Outer lengthwise member of a welded aluminium utility-vehicle frame, one on each side, 8,000 a year. Sizes are in mm: x rearward from the front axle, y outward from the centreline, z up from the ground.

- Four cross members, 80 wide and 80 high (z 370 to 450), butt against its inner face at y 520. Their centres are at x 460, 765, 1,070 and 1,610.
- The engine bay's 5 mm floor plate butts against the same face at z 370 to 375, between x 1,110 and 1,570.
- A 50 mm square leg, leaning 26° from vertical with its top forward, lands on top at x 424 to 480, y 550 to 600.
- Two upright 50 mm square posts stand on top at x 1,220 and 1,625, y 530 to 580.
- The post at x 1,220 brings down up to 1.6 kN, bumps included.
- Nothing may stand outside y 610 or behind x 1,655.
- Mud and daily washing.

The neighbours nearly draw the section. From the cross members' ends at y 520 to the leg's outer face at y 600 is 80 mm, and the cross members are 80 mm high. An 80 × 80 × 3 tube in 6061-T6 therefore meets everything flush, with no packing. Edges that land on a flat face take plain fillet welds; flush ones take groove welds, mostly in the hollow over the tube's 4 mm corners. It welds to the aluminium frame and needs no paint against the washing.

Strength isn't the issue. The 1.6 kN post stands 150 mm along a 540 mm span, so the bending moment is 1,600 × 150 × 390 / 540 = 173 N·m. Over a section modulus of 22,400 mm³ that is 8 MPa.

The tube is sawn to 1,245 mm along its axis. The rear end is square, flush with the last cross member at x 1,650. The front end is cut at 26°, parallel to the leg, and its top edge runs 38 mm ahead of the leg, which leaves a shelf for the weld.

The front end lies about 100 mm behind the front tyre, and left open it would pack with mud. A 3 mm aluminium plate, 76 × 85, is therefore welded over it. The sawn face measures 80 × 89, which leaves a 2 mm step all round for the weld. The rear end stays open as a drain.

CAD program (CadQuery, mm):

```python
"""Sill. The origin lies on the tube's axis, at x 405, y 560, z 410 of the brief."""

from math import radians, tan
import cadquery as cq

HEAVY = (80, 80, 3)
FRAME_END = 1650
LEG_LEAN = 26
END_PLATE = (3, 76, 85)  # thickness, width, height along the sawn face

width, height, wall = HEAVY
length = FRAME_END - 405

# A sawn tube along x
outer = (
    cq.Workplane("YZ", origin=(-100, 0, 0))
    .rect(width, height)
    .extrude(length + 200)
    .edges("|X")
    .fillet(wall + 1)
)
inner = (
    cq.Workplane("YZ", origin=(-100, 0, 0))
    .rect(width - 2 * wall, height - 2 * wall)
    .extrude(length + 200)
    .edges("|X")
    .fillet(1)
)

a = 50 * tan(radians(-LEG_LEAN))
sawn = (
    cq.Workplane("XZ")
    .polyline([(-a, -50), (length, -50), (length, 50), (a, 50)])
    .close()
    .extrude(50, both=True)
)

# Welded over the front end, against mud from the tyre
end_plate = (
    cq.Workplane("XY", origin=(-END_PLATE[0] / 2, 0, 0))
    .box(*END_PLATE)
    .rotate((0, 0, 0), (0, 1, 0), -LEG_LEAN)
)

result = outer.cut(inner).intersect(sawn).union(end_plate)
```
